A vehicle hangs from two swivelling carriages. This post stands on its deck and takes one carriage's pivot from above. Heights count from the deck's upper face.

The deck has a register of 60 diameter, 4.2 deep, round a 56 hole, and six M5 screws from below on a 73 circle, the first at 30 degrees. A 2 mm sheet cover with a 58.6 hole has its underside at 76, where it is glued to the post all round to keep water out. On it lies a clamping ring, 6 thick with a 58.4 bore, with four M4 screws on a 73 circle, the first at 45 degrees.

The pivot carries two bearings, 30 x 55 x 13, between 49 and 75. Its slotted nut, 44 across, goes on from below. A lip seal, 35 x 47 x 7, ends at 84.

The post carries up to 180 N of hanging weight and 8 N m of roll. It is hosed from above. We build 200 a year.

The hanging weight pulls this post down over the bearings, so their stop must be above them and solid. A ledge at 75, where the bore narrows from 55 to 47, presses on the upper outer ring. The circlip below the bearings only works if the vehicle is lifted.

Below the seat the bore is 56, so bearings, nut and its wrench all come in from underneath, and a short cone leads the bearings into the seat. The 47 bore above the ledge is also the seal's seat.

All this is concentric, so I turn it from 6061-T6 bar. The body is 82 in diameter and 76 high, so deck and cover are clamped on its two ends. The wall of 13 mm holds the M5 and M4 threads on the 73 circle. A 59.96 spigot centres it in the deck, and a 58 neck passes cover and ring, which lifts the top of the seal 6 mm above the cover.

CAD program (CadQuery, mm):

```python
"""Foot."""

import cadquery as cq

PITCH = {3: 0.5, 4: 0.7, 5: 0.8, 6: 1.0, 8: 1.25}
LEAD_IN = 0.5
PIVOT_BEARING = (30, 55, 13)  # 7006
CLIP_55 = (58, 2.15)
BODY_Z = 270
BODY_H = 89
BODY_TOP = BODY_Z + BODY_H
SHEET = 2
CHASSIS_Z = BODY_Z + 3
CHASSIS_T = 8
DECK = CHASSIS_Z + CHASSIS_T
FOOT_D, FOOT_PCD, FOOT_SPIGOT, FOOT_NECK, FOOT_BORE = 82, 73, 60, 58, 56
FOOT_H = BODY_TOP - SHEET - DECK
CAP_T = 6
PIVOT_SHOULDER_Z = BODY_TOP - 3
PIVOT_SEAL = (35, 47, 7)
PIVOT_NUT_Z = PIVOT_SHOULDER_Z - 2 * PIVOT_BEARING[2]


def tapped(places, size, depth):
    """Blind threads, drilled three pitches deeper."""
    thread = places.circle(size / 2).extrude(-depth)
    drill = places.circle((size - PITCH[size]) / 2).extrude(-(depth + 3 * PITCH[size]))
    return thread.union(drill)


seat, shoulder, clip = PIVOT_BEARING[1], PIVOT_SHOULDER_Z - DECK, PIVOT_NUT_Z - DECK
top = FOOT_H + SHEET + CAP_T
spigot = FOOT_SPIGOT - 0.04

profile = [
    (FOOT_BORE / 2, -4),
    (spigot / 2, -4),
    (spigot / 2, 0),
    (FOOT_D / 2, 0),
    (FOOT_D / 2, FOOT_H),
    (FOOT_NECK / 2, FOOT_H),
    (FOOT_NECK / 2, top),
    (PIVOT_SEAL[1] / 2, top),
    (PIVOT_SEAL[1] / 2, shoulder),
    (seat / 2, shoulder),
    (seat / 2, clip),
    (CLIP_55[0] / 2, clip),
    (CLIP_55[0] / 2, clip - CLIP_55[1]),
    (seat / 2, clip - CLIP_55[1]),
    (seat / 2, clip - 5),
    (FOOT_BORE / 2, clip - 7),
]

foot = (
    cq.Workplane("XZ")
    .polyline(profile)
    .close()
    .revolve(360, (0, 0, 0), (0, 1, 0))
    .faces(">Z")
    .edges()
    .chamfer(LEAD_IN)
    .faces("<Z")
    .edges(cq.selectors.RadiusNthSelector(-1))
    .chamfer(LEAD_IN)
)

underside = cq.Workplane("XY").workplane(invert=True).polarArray(FOOT_PCD / 2, 30, 360, 6)
upper_face = cq.Workplane("XY", origin=(0, 0, FOOT_H)).polarArray(FOOT_PCD / 2, 45, 360, 4)
foot = foot.cut(tapped(underside, 5, 14)).cut(tapped(upper_face, 4, 10))

result = foot
```
